A weaving head hangs on a fixed stub and is tilted on it now and then, with a hex key. The wanted part joins the head's base plate to that stub.

Datum: the stub's axis where it meets the plate's underside; x along the plate, y across it, in mm.
- Stub: 13.95 across. It rises from the arm's shoulder, 14 below the plate, to 0.1 above the plate's underside. A cap of 20 on its end sits in a recess of the plate.
- Plate: two countersunk M5 screws come down through it at (-10, 13) and (-10, 29)
- A motor housing hangs under the plate from x = 15 onward
- Any tilt up to 60° each way
- It must hold 4 N m about the stub
- The head mustn't drop when the joint is slackened; the cap sees to that

Made 300 times a year.

With 4 N m to hold at any angle, a slit clamp on the plain stub is enough. I mill it from 6061, 14 thick, so that it uses the stub's whole length and leaves the cap 0.1 mm.

On the housing's side there are only 15 mm from the axis. The body ends at 13, which leaves a 6 mm wall round the 14 mm bore and 2 mm of air. The slit and its ear therefore point the other way, out to x = -27.

One M5 screw crosses the 1.5 mm slit 20 mm from the axis, with its thread in the thick half. Tightened to 3 N m it pulls 3 kN: 0.15 × 3 kN × 14 mm = 6.3 N m, before any gain from the ear's leverage. It must not be tightened further, because the ear is the weak spot. Where it meets the round of the body it is 7.5 thick and 14 wide, 9.5 mm from the screw: 3 kN bends it with 217 MPa, but 5 kN would make that 360, and 6061-T6 yields at about 275.

The thick half runs on to y = 35, so that the plate's outer screw has 6 mm of metal beyond its centre. Both plate screws have threads through the full 14 mm.

The part in CadQuery (millimetres):

```python
"""Tilt clamp."""

import math

import cadquery as cq

CLEAR = {2: 2.4, 2.5: 2.9, 3: 3.4, 4: 4.5, 5: 5.5, 6: 6.6}
LEAD_IN = 0.5
STUB_D = 14
SLIT = 1.5
TILT_T, TILT_R, TILT_EAR, TILT_FRONT, TILT_BACK, TILT_PINCH = 14, 13, -27, -8, 35, -20
TILT_SCREWS = [(-10, 13), (-10, 29)]

clamp = (
    cq.Workplane("XY")
    .moveTo(TILT_EAR, TILT_FRONT)
    .lineTo(-math.sqrt(TILT_R**2 - TILT_FRONT**2), TILT_FRONT)
    .threePointArc((0, -TILT_R), (TILT_R, 0))
    .lineTo(TILT_R, TILT_BACK)
    .lineTo(TILT_EAR, TILT_BACK)
    .close()
    .extrude(-TILT_T)
    .edges("|Z")
    .filter(lambda e: abs(e.Center().y) > 1)
    .fillet(3.5)
)

clamp = (
    clamp.faces("<Z")
    .workplane(origin=(0, 0, -TILT_T))
    .cskHole(STUB_D, STUB_D + 2 * LEAD_IN, 90)
)

slit = cq.Workplane("XY").box(-TILT_EAR, SLIT, TILT_T).translate((TILT_EAR / 2, 0, -TILT_T / 2))
clamp = clamp.cut(slit)

pinch = cq.Workplane("XZ", origin=(TILT_PINCH, 0, -TILT_T / 2))
clamp = clamp.cut(pinch.circle(CLEAR[5] / 2).extrude(-TILT_FRONT))
clamp = clamp.cut(pinch.circle(5 / 2).extrude(-TILT_BACK))  # M5

screws = cq.Workplane("XY").pushPoints(TILT_SCREWS).circle(5 / 2).extrude(-TILT_T)  # M5
clamp = clamp.cut(screws)

result = clamp
```
